Two geared fingers with blades cut the asparagus. You are designing the block that carries their pivots.

Datum: the front face of the grip servo, on its centreline; the servo is 28.5 mm wide. The pivots are 4 mm ground pins, upright, 15.8 mm ahead and 10 mm each side. They must be parallel, or the gears bind and the blades miss. Each pin slides in, is set for height so the blades touch, and is then locked; it must come out again in service.

Finger lugs lie above and below, from 8.3 mm off mid-height. Side plates join you to the servo, with M2.5 screws 4.5 mm ahead of the datum, 4 mm above and below centre. No spear may come nearer than 9 mm ahead of the pivots; the foam pads, toed in, reach back to 10.3 mm when the fingers are shut.

Worst load per pin: 350 N across it and 6 N m of tilt. Sap and wet soil. 40 a year.

Parallel pins decide the process. I mill the block from 6061-T6 bar and make both 4 mm holes in one set-up, so their spacing and direction come from the machine.

The block is 15 mm high, which leaves 0.8 mm to the lugs above and below. The pins need that length: 6 N m of tilt gives about 40 MPa at the hole's ends (6,000 / 150) and the 350 N adds 6. Aluminium takes that; a printed block would let the pins lean.

It is as wide as the servo at the back, so the side plates lie flat, and each side has two tapped holes for them. The front narrows to a rounded nose 10 mm ahead of the pivots, which stops a spear before it reaches them and ends short of the pads.

An M3 set screw behind each pin locks it at any height. The screws enter from the back face, so they are tightened before the servo goes on.

The part in build123d (millimetres):

```python
"""Knuckle. x points ahead and z up, from mid-height; the servo's front face, the brief's datum, lies at x = 69.5."""

import math
from collections import namedtuple
from build123d import *

SIDES = (-1, 1)
Servo = namedtuple("Servo", "nose tail width depth horn thread stations rows")
WRIST_SERVO = Servo(11.25, 35.25, 28.5, 34, 20.5, 2, (-4, -28), 6)
HORN_H = 2
CRADLE_T = 4
HORN_FACE = WRIST_SERVO.depth / 2 + HORN_H
GRIP_X = HORN_FACE + CRADLE_T + WRIST_SERVO.tail
Gear = namedtuple("Gear", "module teeth backlash shift", defaults=[0])
FINGER_GEAR = Gear(1.25, 16, 0.2)
PINION_GEAR = Gear(0.8, 12, 0.05, 0.3)
SECTOR_GEAR = Gear(0.8, 60, 0.05, -0.3)
PIVOT_Y = FINGER_GEAR.module * FINGER_GEAR.teeth / 2
PIVOT_X = GRIP_X + math.sqrt((PINION_GEAR.module * (PINION_GEAR.teeth + SECTOR_GEAR.teeth) / 2) ** 2 - PIVOT_Y**2)
PIVOT_D = 4
KNUCKLE_H, KNUCKLE_SCREW_X, KNUCKLE_ROWS, SPEAR_STOP = 15, 74, 4, 10  # its nose keeps a spear between the edges


def facing(point, way, x=None):
    return Location(Plane(point, x_dir=x, z_dir=way))


def pairs(xs, y):
    return [(x, side * y) for x in xs for side in SIDES]


def on_top(points, z):
    return [Pos(x, y, z) for x, y in points]


def on_sides(points, y, way=1):
    """Places (x, z) on both sides, which look outward or, with way -1, inward."""
    return [facing((x, side * y, z), (0, side * way, 0), (1, 0, 0)) for side in SIDES for x, z in points]


HAND_PLATE_HOLES = pairs([GRIP_X + WRIST_SERVO.stations[0]], WRIST_SERVO.rows) + pairs([KNUCKLE_SCREW_X], KNUCKLE_ROWS)


def taut(circles):
    """A line drawn anticlockwise round circles (u, v, r): its heading as it reaches each, and how far it turns there. A negative r presses from outside."""
    runs = [math.atan2(b[1] - a[1], b[0] - a[0]) + math.asin((a[2] - b[2]) / math.dist(a[:2], b[:2])) for a, b in zip(circles, circles[1:] + circles[:1])]
    turns = [(runs[k] - runs[k - 1] + 1e-9) % math.tau - 1e-9 for k in range(len(runs))]
    return [(runs[k - 1], turn - math.tau * (circles[k][2] < 0)) for k, turn in enumerate(turns)]


def touching(circle, heading):
    return Vector(circle[0] + circle[2] * math.sin(heading), circle[1] - circle[2] * math.cos(heading))


def wrap(circles):
    """The face inside that line; r = 0 is a sharp corner."""
    edges = []
    for circle, following, (heading, turn) in zip(circles, circles[1:] + circles[:1], taut(circles)):
        if circle[2]:
            edges.append(Edge.make_three_point_arc(*[touching(circle, heading + turn * part) for part in (0, 0.5, 1)]))
        edges.append(Edge.make_line(touching(circle, heading + turn), touching(following, heading + turn)))
    return Face(Wire(edges))


def push(face, plane, a, b, mode, at):
    place = at * Location(plane) * Pos(0, 0, min(a, b))
    extrude(place * face, amount=abs(b - a), dir=Plane(place).z_dir, mode=mode)


def along_z(face, a, b, mode=Mode.ADD, at=Pos()):
    push(face, Plane.XY, a, b, mode, at)


def boss(places, d, height, mode=Mode.ADD):
    with Locations(*places):
        Cylinder(d / 2, abs(height), align=(Align.CENTER, Align.CENTER, Align.MIN if height > 0 else Align.MAX), mode=mode)


def drill(places, d, depth):
    """Holes from each place into the work; a negative depth counterbores above it."""
    boss(places, d, -depth, Mode.SUBTRACT)


def both(size):
    return -size, size


def knuckle_back_holes():
    return [facing((GRIP_X + WRIST_SERVO.nose, side * PIVOT_Y, 0), (-1, 0, 0)) for side in SIDES]


def sided(points, side):
    """The same corners with v turned to the given side."""
    return [(p[0], side * p[1], *p[2:]) for p in points]


half = WRIST_SERVO.width / 2
edge = [(PIVOT_X + SPEAR_STOP - 2, 3, 2), (PIVOT_X, PIVOT_Y, half - PIVOT_Y), (GRIP_X + WRIST_SERVO.nose, half, 0)]
with BuildPart() as knuckle:
    along_z(wrap(sided(edge, -1)[::-1] + edge), *both(KNUCKLE_H / 2))
    drill(on_top(pairs([PIVOT_X], PIVOT_Y), KNUCKLE_H / 2), PIVOT_D, KNUCKLE_H)
    drill(knuckle_back_holes(), 3, PIVOT_X - GRIP_X - WRIST_SERVO.nose)
    drill(on_sides(HAND_PLATE_HOLES[2:], half), 2.5, 8)

result = knuckle.part
```
